A road robot talks to drivers through a weatherproof loudspeaker, and this is its housing on the right side wall. 200 a year.

Datum: wall face, road level, midway between the axles; mm. The wall has M4 threads 54 to each side, at heights 68 and 130. They must be reached with the wheels on. A cable plug stands 26 out from the wall at height 143.

The tyres are 160 across, on axles 137 to each side at height 80. They begin 13 out from the wall and end at 69. The sound has to get past them. A deck covers the place at height 168; its skirt hangs 98 out from the wall, down to 138. Under the deck the wall's top edge turns out by 16, with its underside at 165. Keep 45 above the road.

The speaker is 78 square and 34 deep, 178 g, with fixing holes on a 63 square. Rain can fall in through an opening in the deck.

The speaker must face outwards beyond the tyres, which end 69 from the wall. So the grille stands 95 out, just inside the skirt. That leaves room behind the speaker for the plug.

The box is folded from 1.2 mm DC01 and powder-coated. It is 94 wide, which holds the 78 speaker and leaves about 10 to each tyre. The wall closes its back and the deck covers its open top. It stands from 58 to 163 above the road.

Flanges of 17 turn outwards along the wall and take the screws. A driver reaches the lower ones straight in, between the box's side and the tyre.

The grille is 68 holes of 3 on a grid of 8.5, inside a circle as wide as the speaker. Rain will get in, so the floor has four 5 mm drains.

Four M3 x 12 weld studs on the inside of the grille face hold the speaker; without them nothing would. They stand on a 63 square about the grille's middle at height 111, and are welded on before the box is painted, with their threads masked. Spacers of 5 on them keep the speaker's cone off the grille. Past the stud's flange of 1 and the spacer, 6 is left for the speaker's frame and a lock nut.

The model, in build123d:

```python
"""Speaker box. Open at the top, under the deck, and towards the hull. The origin is at the foot of the grille face."""

import math
from build123d import *

CLEAR = {3: 3.4, 4: 4.5, 5: 5.5, 6: 6.6}  # ISO 273, medium
SEAM = 0.5  # gap at a corner, which the weld then fills; the bead is not drawn
HULL_W = 274
WALL_X = HULL_W / 2
BOX_X, BOX_W, BOX_Z, BOX_TOP, BOX_T = 232, 94, 58, 163, 1.2
BOX_FLANGE, BOX_SCREW_Y, BOX_SCREW_Z, DRAIN_D = 17, 54, (68, 130), 5  # a driver passes the tyres and the skirt
GRILLE_Z, GRILLE_PITCH, GRILLE_HOLE, GRILLE_R = 111, 8.5, 3, 39
SPEAKER_PITCH, STUD_D, STUD_L, STUD_FLANGE_D, STUD_FLANGE = 63, 3, 12, 4.5, 1  # M3 weld studs, drawn without their threads
BOTH = (1, -1)
BOX_SCREWS = [(s * BOX_SCREW_Y, z) for s in BOTH for z in BOX_SCREW_Z]
UP = (Align.CENTER, Align.CENTER, Align.MIN)


def corners(size, middle=(0, 0)):
    """The four corners of a rectangle."""
    return [(middle[0] + i * size[0] / 2, middle[1] + k * size[1] / 2) for i in BOTH for k in BOTH]


def folded(points, t):
    """Section of a folded sheet whose middle follows the points; every inside radius is one thickness."""
    points = [Vector(p) for p in points]
    ways = [(b - a).normalized() for a, b in zip(points, points[1:])]
    with BuildSketch() as section:
        with BuildLine():
            faces = []
            for side in BOTH:
                aside = [way.cross(Vector(0, 0, side * t / 2)) for way in ways]
                first = here = points[0] + aside[0]
                for k, corner in enumerate(points[1:-1]):
                    lead = 1.5 * t * math.tan(math.radians(ways[k].get_angle(ways[k + 1]) / 2))
                    start, end = corner - ways[k] * lead + aside[k], corner + ways[k + 1] * lead + aside[k + 1]
                    Line(here, start)
                    TangentArc(start, end, tangent=ways[k])
                    here = end
                faces.append((first, Line(here, points[-1] + aside[-1]) @ 1))
            for ends in zip(*faces):
                Line(*ends)
        make_face()
    return section.sketch


t, bend, deep, high, y = BOX_T, 2 * BOX_T, BOX_X - WALL_X, BOX_TOP - BOX_Z, BOX_W / 2
with BuildPart() as box:
    plan = folded([(t / 2 - deep, y + BOX_FLANGE), (t / 2 - deep, y - t / 2), (-t / 2, y - t / 2), (-t / 2, 0)], t)
    extrude(Plane.XY.offset(bend + t) * plan, high - bend - t, dir=(0, 0, 1))
    with Locations((-bend, y, 0)):  # the walls reach down past the floor's edges
        Box(deep - 2 * bend, t, 2 * bend, align=(Align.MAX, Align.MAX, Align.MIN))
    mirror(about=Plane.XZ)
    extrude(Plane.XZ * folded([(-t / 2, 2 * bend), (-t / 2, t / 2), (-2 * bend, t / 2)], t), y - bend, both=True)
    with Locations((-bend, 0, 0)):
        Box(deep - bend - SEAM, BOX_W - 2 * (t + SEAM), t, align=(Align.MAX, Align.CENTER, Align.MIN))
    with BuildSketch(Plane.YZ):
        grid = [p.position for p in GridLocations(GRILLE_PITCH, GRILLE_PITCH, 10, 10).local_locations]
        with Locations(*[(p.X, p.Y + GRILLE_Z - BOX_Z) for p in grid if p.length < GRILLE_R]):
            Circle(GRILLE_HOLE / 2)
        with Locations(*[(u, z - BOX_Z) for u, z in BOX_SCREWS]):
            Circle(CLEAR[4] / 2)
    extrude(amount=-deep, mode=Mode.SUBTRACT)
    with Locations(*corners((deep / 2, BOX_W / 2), (-deep / 2, 0))):
        Cylinder(DRAIN_D / 2, t, align=UP, mode=Mode.SUBTRACT)
    with Locations(*[Location((-t, u, v + GRILLE_Z - BOX_Z), (0, -90, 0)) for u, v in corners((SPEAKER_PITCH, SPEAKER_PITCH))]):  # the speaker's studs
        Cylinder(STUD_FLANGE_D / 2, STUD_FLANGE, align=UP)
        Cylinder(STUD_D / 2, STUD_L, align=UP)

result = box.part
```
